The hand tiller of a pallet truck turns on an upright 25 mm shaft, and this piece carries the shaft's two ball bearings, 25 x 52 x 15 mm. It sits in a 66.4 mm hole of a 12 mm bracket, whose top is the datum. Four M6 threads on an 84 mm circle are ready in the bracket. Above, a 70 mm disc on the shaft turns 9 mm over the datum; below, a collar starts at 47 mm under it. A pull on the grips tips the shaft with up to 190 N m. The tiller may swing 60° to either side: a 10 mm finger on the shaft, 17 mm above the datum and pointing forward, must meet 10 mm dowels there. Two M16 x 24 ball plungers press into a cross hole of the shaft, 22 mm below the datum, to park it straight. 120 a year.

Tipping is the main load, so the bearings go as far apart as disc and collar allow. The seats lie at both ends of a 55 mm long body, 40 mm between bearing centres: 190 / 0.04 = 4.8 kN each, against a static rating of 7.8.

The body is turned from thick-walled C45 tube. Between the seats the bore narrows to 46 mm, which gives both bearings a shoulder. It also leaves a 10 mm wall for the plungers' threads, just under the bracket and just above the lower bearing.

An 8 mm flange of 108 mm diameter rests on the bracket. Its screws are countersunk, because the finger sweeps only 4 mm above it, and the 6 mm high heads of cap screws would stand in its way. The dowel holes lie on a 42 mm radius, 73.8° from straight ahead: 60° of swing plus 13.8° for the thickness of finger and dowel. They are reamed to 9.97 mm, so the dowels press in.

CAD program (FreeCAD, mm):

```python
"""Turret housing."""

import math
import FreeCAD as App
import Part
from FreeCAD import Vector

SEAT = 0.02  # bearing seats are this much under size: N7
TURRET_BOLTS = (84, 4)
STOP_D = 10
STOP_HOLE = 9.97
TURRET_SWING, STOP_R = 60, 42  # degrees to either side; radius on which the dowels stand
STOP_ANGLE = math.radians(TURRET_SWING) + math.asin(STOP_D / STOP_R)
STOP_PINS = [(-STOP_R * math.cos(STOP_ANGLE), s * STOP_R * math.sin(STOP_ANGLE)) for s in (-1, 1)]
DETENT_Z = -22
BALL_PLUNGER_D = 16
CLEAR = {3: 3.4, 4: 4.5, 5: 5.5, 6: 6.6, 8: 9, 10: 11, 12: 13.5}  # ISO 273 medium


def circle_of(diameter, count, start=45):
    return [(diameter / 2 * math.cos(a), diameter / 2 * math.sin(a)) for a in (math.radians(start + 360 * k / count) for k in range(count))]


def holes(d, at=((0, 0),), z0=-400, z1=400):
    return [Part.makeCylinder(d / 2, z1 - z0, Vector(x, y, z0)) for x, y in at]


def sunk(d, mouth, top, at=((0, 0),), depth=400):
    """Holes with a 90 degree countersink or lead-in at top."""
    sink = (mouth - d) / 2
    cones = [Part.makeCone(d / 2, mouth / 2, sink, Vector(x, y, top - sink)) for x, y in at]
    return holes(d, at, top - depth, top) + cones


def turned(points):
    """A body of revolution from (radius, height) corners."""
    corners = [Vector(r, 0, z) for r, z in points]
    profile = Part.Face(Part.makePolygon(corners + corners[:1]))
    return profile.revolve(Vector(0, 0, 0), Vector(0, 0, 1), 360)


seat = (52 - SEAT) / 2
part = turned([(26.5, -47), (32, -47), (33, -46), (33, 0), (54, 0), (54, 8), (26.5, 8), (seat, 7.5), (seat, -7), (23, -7), (23, -32), (seat, -32), (seat, -46.5)])
for tool in sunk(CLEAR[6], 13.5, 8, circle_of(*TURRET_BOLTS)) + holes(STOP_HOLE, STOP_PINS):
    part = part.cut(tool)
part = part.cut(Part.makeCylinder(BALL_PLUNGER_D / 2, 800, Vector(0, 400, DETENT_Z), Vector(0, -1, 0)))

result = part
Part.show(result)
```
